- Closes the near side of a wet ring saw's head and carries the two rollers that keep the blade flat.
- Datum: blade centre; x rearward, y up, z out of the blade's plane; r is distance from the centre.
- Chassis: flat joint at z = 4; M6 threads, 15 deep, at (252.5, ±43.5) and (131, ±149).
- The chassis's room is open at the joint. A wall at x = 255 to 258 ends it and keeps slurry from the motor; ahead of that, the inside of its lower wall runs from (227, -55) to (255, -62).
- Drive wheel at (120, 0), 54 across; its screw ends at z = 13.
- Roller axes: radii at ±40°, z = 23.4. Rollers 44 across, r = 149 to 165; arms r = 166 to 208, but round the pin only from r = 175.
- Each arm swings on a 6 x 50 pin parallel to its roller, 20 nearer the x axis, held at both ends.
- An M6 x 25 screw at r = 186, 17 to the other side, presses the arm at z = 32.9.
- A guard block needs an M4 thread at (104.5, -147, 22) and a 4.2 hole at y = -136.
- 135 N outward at each roller; slurry.
- Nothing ahead of x = 55.
- 3,000 a year.

One piece has to cover the wheel and hold two slanted roller units in line. At 3,000 a year that shape suits a die casting in A380, about 3.2 mm thick and powder-coated. All outer walls are drafted, so it leaves the die along z.

Each roller lies in a trough of 25.3 mm inner radius, 3.3 mm clear of the roller. Lugs inside the trough hold the pivot pin on both sides of the arm. Their holes are reamed to 5.98 mm, so the 6 mm pin stays put.

The roller's 135 N puts 135 x 20/37 = 73 N on the adjusting screw. Its boss gives 9.5 mm of thread and a flat seat at z = 46 for a lock nut. A gusset braces each trough.

The hood over the wheel begins at about x = 88, close ahead of the wheel's front edge at 93, so it costs little cutting depth. Holes and threads are made in one jig, as they place the rollers.

The hood alone doesn't close the head: below its lower rear corner the chassis would stay open over about 28 x 8 mm. A lip 3.2 mm thick on the joint covers this. Its outer edge runs from the web to (258, -66) and lies about 3 mm beyond the inside of the chassis's lower wall.

At 3.2 mm, the hood's rear wall would have its inside at x = 258.8 and miss the slurry wall by 0.8 mm. So it is thickened inward to x = 255, from the joint up to the hood's slope at about z = 19, as a mere ledge would lock the casting in the die. That makes it 7 mm thick at the joint, no more than the metal under the screw heads.

The four screw bosses reach the chassis at z = 4. With only two walls' thickness under the heads they would end at z = 11 - 2 x 3.2 = 4.6, which is 0.6 mm short, and the screws would bend the cover.

CAD program (FreeCAD, mm):

```python
"""Roller cover."""

import FreeCAD as App
import Part
from FreeCAD import Vector
from math import acos, atan2, copysign, cos, degrees, hypot, radians, sin, tan

DRAFT = 1.5
SLOPE = tan(radians(DRAFT))
PITCH = {4: 0.7, 5: 0.8, 6: 1, 8: 1.25, 10: 1.5}
SIDES = (1, -1)
CORE_T = 2.8
UNIT_ANGLE = 40
ROLLER_D = 44
AXIS_Z = (ROLLER_D + CORE_T) / 2
HOUSING_AT = 166
ARM_L = 42
PIVOT_Y = -20
PIVOT_D = 6
PIVOT_L = 50
ARM_STEP = (175, -15)
ADJUSTER = (186, 17)
ADJUSTER_SEAT = 46
ADJUSTER_BOSS = 36.5
BARREL_R, POCKET_R, MOUTH, BARREL_END = 28.5, 25.3, 99, 215
JOINT_Z = 4
SEAT_Y = 159
WING = [(104, 112, 7), (140, 100, 7), (170, 133, 7), (148, 158.7, 7), (130, 158.7, 7), (104, 137, 7)]
WEB = [(236, 0, 200), (229, 56, 150), (200, 112, 20), (178, 122, 6), (112, 70, 6)]
HOOD = {
    JOINT_Z: [(87, 0, 50), (93, 27, 12), (130, 37, 40), (262, 54, 7)],
    17: [(89, 0, 50), (95, 26, 12), (130, 36, 40), (261, 52.5, 7)],
    30: [(113, 0, 70), (117, 24, 6), (140, 29, 40), (252, 39, 7)],
}
HOOD_SCOOP, SCOOP_Z, GUSSET_AT = (226, 32, 280, 70), 19, 157
LIP = [(222, -57, 1), (258, -66, 1), (258, -50, 1), (222, -45, 1)]  # closes the chassis below the hood's lower rear corner
WING_Z, COVER_SEAT = 38, 11
COVER_SCREWS = [(x, side * y) for x, y in ((252.5, 43.5), (131, 149)) for side in SIDES]
BLOCK_AT = (104, -143, 22)
BLOCK_SCREW_Y = -147
BLOCK_PEG_Y = -136


def polar(radius, angle, about=(0, 0)):
    return about[0] + radius * cos(radians(angle)), about[1] + radius * sin(radians(angle))


def symmetric(half):
    """The corners of an upper half, completed below the x axis."""
    return half + [(x, -y, r) for x, y, r in reversed(half) if y]


def outline(corners, inset=0):
    """The circles that round anticlockwise corners (x, y, radius), drawn in by inset."""
    circles = []
    for a, b, c in zip(corners[-1:] + corners, corners, corners[1:] + corners[:1]):
        a, corner, c, radius = Vector(*a[:2], 0), Vector(*b[:2], 0), Vector(*c[:2], 0), b[2]
        along = (corner - a).normalize() + (c - corner).normalize()
        centre = corner + Vector(0, 0, 1).cross(along) * (2 * radius / along.dot(along))
        circles.append((centre.x, centre.y, radius - inset))
    return circles


def hull(circles, inset=0, z=0):
    """The taut band round anticlockwise circles (x, y, radius), drawn in by inset, at height z."""
    following = circles[1:] + circles[:1]
    sides = [
        degrees(atan2(b[1] - a[1], b[0] - a[0]) - acos((a[2] - b[2]) / hypot(b[0] - a[0], b[1] - a[1])))
        for a, b in zip(circles, following)
    ]
    edges = []
    for a, b, side, turned in zip(circles, following, sides, sides[1:] + sides[:1]):
        start, end = polar(a[2] - inset, side, a), polar(b[2] - inset, side, b)
        edges.append(Part.makeLine(Vector(*start, z), Vector(*end, z)))
        edges.append(
            Part.makeCircle(
                b[2] - inset, Vector(b[0], b[1], z), Vector(0, 0, 1), side, side + (turned - side) % 360
            )
        )
    return Part.Wire(edges)


def oblong(x0, y0, x1, y1, radius, inset=0):
    return outline([(x0, y0, radius), (x1, y0, radius), (x1, y1, radius), (x0, y1, radius)], inset)


def pad(circles, z0, z1, edge=0, crown=None, draft=DRAFT):
    """A drafted extrusion from z0 to z1 with a rounded far edge. crown (x, radius) curves that end along x."""
    high = abs(z1 - z0)
    length = high + bool(crown)
    solid = Part.makeLoft([hull(circles), hull(circles, length * tan(radians(draft)), length)], True, True)
    if crown:
        across = Vector(crown[0], 300, high - crown[1])
        solid = solid.common(Part.makeCylinder(crown[1], 600, across, Vector(0, -1, 0)))
    if edge:
        end = max(solid.Faces, key=lambda face: face.CenterOfMass.z)
        solid = solid.makeFillet(edge, end.Edges)
    if z1 < z0:
        solid = solid.mirror(Vector(0, 0, 0), Vector(0, 0, 1))
    return solid.translated(Vector(0, 0, z0))


def post(at, d, z0, z1, draft=DRAFT):
    """A round boss, d across at z0, drafted toward z1; a negative draft makes a well."""
    high = abs(z1 - z0)
    return Part.makeCone(
        d / 2,
        d / 2 - high * tan(radians(draft)),
        high,
        Vector(at[0], at[1], z0),
        Vector(0, 0, copysign(1, z1 - z0)),
    )


def drilled(at, along, d, depth):
    along = Vector(*along)
    return Part.makeCylinder(d / 2, depth + 1, Vector(*at) - along, along)


def tapped(at, along, size, depth):
    drill = drilled(at, along, round(size - PITCH[size] + 0.01, 1), depth + 2 * PITCH[size])
    return drill.fuse(drilled(at, along, size, depth))


def mirrored(features):
    """The mirror image of features across the x axis."""
    # mirror() applies a shape's own placement twice, so the shape goes inside an unplaced compound
    return Part.makeCompound([features]).mirror(Vector(0, 0, 0), Vector(0, 1, 0))


def twice(features):
    """Features drawn for the upper roller unit, with their mirror images on the lower one."""
    upper = features.rotated(Vector(0, 0, 0), Vector(0, 0, 1), UNIT_ANGLE)
    return Part.makeCompound([upper, mirrored(upper)])


def barrel(radius, end):
    """A trough round a support roller's axis, open toward the ring."""
    lean = radians(DRAFT)
    y, z = radius * cos(lean), AXIS_Z + radius * sin(lean)
    foot = y + (z - JOINT_Z + 9) * SLOPE
    arc = Part.Arc(Vector(0, y, z), Vector(0, 0, AXIS_Z + radius), Vector(0, -y, z)).toShape()
    sides = Part.makePolygon(
        [Vector(0, -y, z), Vector(0, -foot, JOINT_Z - 9), Vector(0, foot, JOINT_Z - 9), Vector(0, y, z)]
    )
    trough = Part.Face(Part.Wire([arc] + sides.Edges)).extrude(Vector(end + 1, 0, 0))
    return trough.common(pad(oblong(MOUTH - 15, -40, end, 40, 3), JOINT_Z - 9, 60))


def block_holes():
    """The screw's thread, and the hole for the peg that keeps the block from turning into the ring."""
    x, z = BLOCK_AT[0] + (BLOCK_AT[2] - JOINT_Z) * SLOPE, BLOCK_AT[2]
    along = (cos(radians(DRAFT)), 0, -sin(radians(DRAFT)))  # square to the drafted wall
    return [tapped((x, BLOCK_SCREW_Y, z), along, 4, 10), drilled((x, BLOCK_PEG_Y, z), along, 4.2, 5)]


def hood(inset):
    levels = [
        hull(outline(symmetric(corners)[::-1], inset), z=z - inset * (z - JOINT_Z) / (max(HOOD) - JOINT_Z))
        for z, corners in HOOD.items()
    ]
    return Part.makeLoft(levels, True, True)


def cover_body(wall):
    """The roller cover's outside (wall 0), or the room under it."""
    wing = pad(outline(WING, wall), JOINT_Z, WING_Z - wall, 6 - wall)
    block = pad(oblong(BLOCK_AT[0], -158.5, 136, -125, 7, wall), JOINT_Z, WING_Z - wall - 1, 5 - wall)
    web = pad(outline(symmetric(WEB), wall), JOINT_Z, 23 - wall, 4.5 - wall, (130, 520 - wall))
    x, y = ADJUSTER

    body = twice(barrel(POCKET_R if wall else BARREL_R, BARREL_END - wall))
    body = body.common(
        pad(oblong(MOUTH - (25 if wall else 0), 0.7 - SEAT_Y, 300, SEAT_Y - 0.7, 10, wall), JOINT_Z, 60, draft=6)
    )
    body = body.multiFuse([hood(wall), web, wing, mirrored(wing), block])
    if not wall:
        body = body.fuse(pad(outline(LIP), JOINT_Z, JOINT_Z + 3.2))
        body = body.fuse(twice(pad(oblong(x - 13, y - 13, BARREL_END - 6, y + 12, 8), WING_Z - 6, ADJUSTER_SEAT + 4, 1.5)))
        under = Part.makeBox(600, 600, 100, Vector(-300, -300, -100))
        under = under.rotated(Vector(0, 0, 0), Vector(1, 0, 0), degrees(atan2(1, 3))).translated(Vector(0, -76, 24))
        gusset = pad(oblong(GUSSET_AT - 2.3, -88, GUSSET_AT + 2.3, -20, 1.5), 15, 44).common(under)
        body = body.fuse(twice(gusset))
        body = body.cut(twice(post(ADJUSTER, 4.8, 60, ADJUSTER_BOSS, 2)))
    body = body.cut(twice(pad([(x, y, 10 + wall), (BARREL_END + 5, y + 3, 10 + wall)], 56, ADJUSTER_SEAT - wall, 1)))
    scoop = pad(oblong(*HOOD_SCOOP, 5, -wall), SCOOP_Z - wall, max(HOOD) + 1, draft=-20)
    body = body.cut(scoop).cut(mirrored(scoop))
    for at in COVER_SCREWS:
        # the room leaves a boss right down to the joint
        body = body.cut(post(at, 11.5 + 1.6 * wall, JOINT_Z - 1 if wall else COVER_SEAT, 60, -DRAFT))
    return body


def cover_casting():
    bosses = [
        twice(post(ADJUSTER, 12, ADJUSTER_SEAT, ADJUSTER_BOSS, 2)),
        twice(pad(oblong(HOUSING_AT + ARM_L + 0.1, PIVOT_Y - 10, HOUSING_AT + ARM_L + 5, PIVOT_Y + 7, 2), 52, AXIS_Z - 7)),
        twice(pad(oblong(HOUSING_AT - 0.3, PIVOT_Y - 8, ARM_STEP[0], ARM_STEP[1] + 0.2, 1), 52, AXIS_Z - 7)),
        pad(oblong(100, BLOCK_SCREW_Y - 4, 118, BLOCK_SCREW_Y + 4, 2), WING_Z, BLOCK_AT[2] - 5),
        pad(oblong(254.3, -56, 270, 56, 2), max(HOOD), JOINT_Z - 1),  # thickens the hood's rear wall to x = 255 at the joint
    ]
    room = cover_body(3.2)
    for boss in bosses:
        room = room.cut(boss)
    return cover_body(0).cut(room)


def cover_holes():
    holes = [drilled((*at, COVER_SEAT), (0, 0, -1), 6.6, 9) for at in COVER_SCREWS] + block_holes()
    holes.append(twice(tapped((*ADJUSTER, ADJUSTER_SEAT), (0, 0, -1), 6, 12)))
    holes.append(twice(drilled((BARREL_END, PIVOT_Y, AXIS_Z), (-1, 0, 0), PIVOT_D - 0.02, PIVOT_L + 1)))
    return holes


cover = cover_casting()
for hole in cover_holes():
    cover = cover.cut(hole)

result = cover.removeSplitter()
Part.show(result)
```
